On the elbow of a welding robot, one cable trunk splits into leads for four motors and a wire feeder. This part encloses the connector block and lets out the leads of two motors and the feeder; the others leave through the opening behind it.

Datum: the centre of a 70 × 32 mm opening in a flat vertical face; x is horizontal, positive to the left as one looks at the face.
- Four M4 threads, 10 mm deep, on 92 × 38 mm.
- The connector block is 62 × 24 mm and 16 mm high. It faces the opening and is held by two M3 screws at x = ±25 mm.
- Two 5 mm leads leave upward at x = 7 and 23 mm. Three leave downward at x = −25, −9 and 7 mm. All are 26 mm from the face.
- A 6 mm gas hose leaves downward at x = −25 mm, 10 mm from the face.
- Each exit takes a split grommet for an 8 mm hole in a 3 mm wall.
- Spatter, dust, constant motion; IP54. A film of flange sealant closes the joint between box and face.
- The motor leads carry 220 V. The face belongs to an earthed casting.
- 500 a year.

The grommets fix the upper and lower walls at 3 mm, while the screws and the connector block need much more metal. One piece with such different walls is easily milled from 6061-T6 plate, and at 500 a year it needs no die.

The box is 106 × 52 mm and stands 42 mm off the face. A pocket of 80 × 46 mm, 34 mm deep, is milled from the open side with 7 mm corners. That leaves 13 mm at each end for the four long M4 screws, whose heads are sunk 15 mm from the front.

The front wall is 8 mm thick. The connector block's M3 threads are 4.5 mm deep and end blind in it, so no screw hole leads to the outside.

Six 8 mm exits are drilled in a jig. Tumbling rounds the edges, and a black powder coat protects the outside. Silicone plugs keep the coat off the seats of the four M4 heads: with a coat there and sealant on the face, nothing would surely earth the box, while on bare metal the screws join it to the earthed casting. They go in without thread locker, which could insulate their threads; with 27 mm clamped under each head, nearly seven diameters, they stay tight without it.

CAD program (CadQuery, mm):

```python
"""Junction box. The brief's datum lies at (133, 80, 120); X runs along its x, Y away from the face and Z up.
J4 is the motor whose leads leave upward, J3 the one whose leads leave downward."""

import cadquery as cq

BLOCK_Y = (-72, 80)
JUNCTION, JUNCTION_Y, JUNCTION_WALL = (80, 186, 94, 146), 122, 8
TERMINAL_PITCH = 50
TERMINAL_AT = (133, 120)
OUTLET_Y, J4_OUTLETS, J3_OUTLETS, FEEDER_OUTLET, GAS_OUTLET = 106, (140, 156), (124, 140), 108, (108, 90)

x, z = TERMINAL_AT
width, height = JUNCTION[1] - JUNCTION[0], JUNCTION[3] - JUNCTION[2]
floor = JUNCTION_Y - JUNCTION_WALL

# inside
room = (
    cq.Workplane("XZ", origin=(x, floor, z))
    .rect(width - 26, height - 6)
    .extrude(floor - BLOCK_Y[1])
    .edges("|Y").fillet(7)
)

# terminal block screws: M3, 4.5 deep, with the core drilled deeper
thread = (
    cq.Workplane("XY", origin=(x, floor, z))
    .polyline([(0, 0), (1.5, 0), (1.5, 4.5), (1.25, 4.5), (1.25, 6), (0, 6.75)])
    .close()
    .revolve(360, (0, 0, 0), (0, 1, 0))
)

# J4 leads
upper_outlets = (
    cq.Workplane("XY", origin=(0, 0, JUNCTION[3] - 6))
    .pushPoints([(u, OUTLET_Y) for u in J4_OUTLETS])
    .circle(4)
    .extrude(6)
)

# J3 leads, feeder lead and gas hose
lower_outlets = (
    cq.Workplane("XY", origin=(0, 0, JUNCTION[2]))
    .pushPoints([*((u, OUTLET_Y) for u in (*J3_OUTLETS, FEEDER_OUTLET)), GAS_OUTLET])
    .circle(4)
    .extrude(6)
)

# The seats of the screw heads are masked from the powder coat, and the screws go in without thread locker: they earth the box
case = (
    cq.Workplane("XZ", origin=(x, JUNCTION_Y, z))
    .rect(width, height)
    .extrude(JUNCTION_Y - BLOCK_Y[1])
    .edges("|Y").fillet(6)
    .faces(">Y").workplane(origin=(x, JUNCTION_Y, z))
    .rarray(92, 38, 2, 2)
    .cboreHole(4.5, 8, JUNCTION_Y - BLOCK_Y[1] - 27)
    .cut(room)
    .cut(thread.translate((-TERMINAL_PITCH / 2, 0, 0)))
    .cut(thread.translate((TERMINAL_PITCH / 2, 0, 0)))
    .cut(upper_outlets)
    .cut(lower_outlets)
)

result = case
```
